- Holds an aluminium end cap to the barrel of an air cylinder and offers the user an M5 mounting thread that survives frequent refitting.
- Datum: the head's bearing face. The cap has a counterbore 11 mm wide and 5 mm deep above it, and an 8.2 mm hole, chamfered 0.2 mm at its mouth, for 6.8 mm below it.
- The barrel continues with an 8.2 mm seat for 3.2 mm, then M8 × 1 to 14 mm below the joint.
- Two of these screws, 36.8 mm apart, must keep the cap within 0.5° of its angular position.
- A 3 mm hexagon key, or an M4 screw, must pass right through.
- Share of the end impact: 1.05 kN per screw.
- Indoor factory air, -20 to +80 °C.
- 30,000 a year.

At 30,000 a year, heading from wire wastes little steel and forms the socket in the same process. The M8 × 1 thread is rolled, the M5 thread is tapped right through, and the 23MnB4 is hardened to class 8.8 and zinc-plated.

An 8.1 mm shank, 8.2 mm long, crosses the joint and enters the barrel by 1.4 mm. With 0.1 mm play in each part, the cap can turn 0.1/18.4 rad = 0.31°. A short cone leads the shank in.

The 19 mm length gives about 8 mm of full thread in the aluminium. The weakest section is the ring between both threads: π/4 × (6.77² - 5²) = 16 mm². A 3.1 kN clamp loads it to about 190 MPa.

The head, 10.4 mm wide and 4.7 mm high, stays 0.3 mm below the cap's face. Its 7 mm twelve-point socket leaves room for the central thread.

The model, in build123d:

```python
"""Collar screw. Bearing face at z = 0. It is tapped right through; where a guide rod slides in the barrel's channel behind it, that channel breathes through it unless a mounting screw fills it."""

from build123d import *

PITCH = {4: 0.7, 5: 0.8, 6: 1, 8: 1}
THREAD_LEAD = 0.7  # chamfer at the start of an outside thread
COLLAR_D = 10.4
COLLAR_HEIGHT = 4.7
COLLAR_EDGE = 0.4
COLLAR_ROOT_R = 0.2
SOCKET_AF = 7  # twelve-point socket
SOCKET_DEPTH = 3
MOUNT_THREAD = 5
SCREW_THREAD = 8  # M8 x 1
SCREW_LENGTH = 19
SCREW_BLANK_D = SCREW_THREAD - 0.65 * PITCH[SCREW_THREAD]
SCREW_HOLE_D = 8.2  # H7 in caps and barrel
SHANK_D = SCREW_HOLE_D - 0.1
SHANK_LENGTH = 8.2
SHANK_CONE = 0.7  # leads it in
SCREW_NECK = 9.4  # from the head to the thread


def half_section(points):
    """A closed half section of (radius, z) points, to revolve about z."""
    with BuildSketch(Plane.XZ) as section:
        Polygon(*points, align=None)
    return section.sketch


def rims(part, z, *diameters):
    """The round edges of those diameters at height z."""
    level = part.edges().filter_by(GeomType.CIRCLE).filter_by_position(Axis.Z, z - 0.001, z + 0.001)
    return [edge for edge in level if any(abs(2 * edge.radius - d) < 0.001 for d in diameters)]


def socket_section():
    with BuildSketch() as socket:
        for turn in (0, 30):
            RegularPolygon(SOCKET_AF / 2, 6, major_radius=False, rotation=turn)
    return socket.sketch


shank, neck, r = SHANK_D / 2, SCREW_BLANK_D / 2, SCREW_THREAD / 2
with BuildPart() as screw:
    revolve(half_section([
        (0, COLLAR_HEIGHT), (COLLAR_D / 2, COLLAR_HEIGHT), (COLLAR_D / 2, 0), (shank, 0), (shank, -SHANK_LENGTH),
        (neck, -SHANK_LENGTH - SHANK_CONE), (neck, -SCREW_NECK), (r, -SCREW_NECK),
        (r, THREAD_LEAD - SCREW_LENGTH), (r - THREAD_LEAD, -SCREW_LENGTH), (0, -SCREW_LENGTH),
    ]), Axis.Z)
    fillet(rims(screw, COLLAR_HEIGHT, COLLAR_D), COLLAR_EDGE)
    fillet(rims(screw, 0, COLLAR_D, SHANK_D), COLLAR_ROOT_R)
    with BuildSketch(Plane.XY.offset(COLLAR_HEIGHT)):
        add(socket_section())
    extrude(amount=-SOCKET_DEPTH, mode=Mode.SUBTRACT)
    Hole(MOUNT_THREAD / 2)

result = screw.part
```
